Each end stop of a gantry carriage is a hydraulic buffer in an upright steel lug. This part joins the lug to the beam and must come off for repair.

- Beam: square steel tube, wall 7.94 mm, flat 171 mm wide; it can be tapped to suit.
- Lug: 19 mm thick, 170 mm wide, standing across the beam and welded to this part. Its front face is the datum.
- Two gussets behind the lug, 9.5 mm thick and 70 mm long, centred 45 mm either side of the beam's centreline.
- Load: 9.5 kN along the beam, from the front face backwards, 60 mm above the beam.
- Room along the beam: 100 mm back from the datum.
- Indoors, painted; 80 a year.

The blow tries to tip the foot about its rear edge: 9,500 x 60 = 570 Nm. I make it a flat plate in S235, laser-cut and drilled, 170 x 90 x 12.7 mm. That fills the tube's flat and gives lug and gussets their full weld length.

Four M10 screws hold it, in 11 mm holes 136 mm apart across the beam, outside the gussets. The front pair stands 53 mm from the rear edge and the rear pair 13 mm. Shared by distance, each front screw takes about 5 kN, which an M10 carries easily.

The rows are set back from the plate's middle. The front holes lie 37 mm behind the datum, so a 16 mm screw head keeps 10 mm clear of the lug, and about the same from the gussets. Corners are rounded to 3 mm for the paint.

CAD program (CadQuery, mm):

```python
"""Buffer foot.

The origin is the middle of the face that lies on the beam; z points to the lug.
The datum, the lug's front face, is at y = -45, and +y runs back from it.
"""

import cadquery as cq

THICK = 12.7
CLEAR = {4: 4.5, 5: 5.5, 6: 6.6, 8: 9, 10: 11, 12: 13.5}  # ISO 273, medium
RAIL_X = 68
BUFFER_FOOT = (170, 90)
BUFFER_BOLTS = [(s * RAIL_X, y) for s in (-1, 1) for y in (-8, 32)]


def plate(w, h, t, r=1, points=(), d=0):
    part = cq.Workplane("XY").rect(w, h).extrude(t).edges("|Z").fillet(r)
    if points:
        part = part.cut(cq.Workplane("XY").pushPoints(points).circle(d / 2).extrude(t))
    return part


result = plate(*BUFFER_FOOT, THICK, 3, BUFFER_BOLTS, CLEAR[10])
```
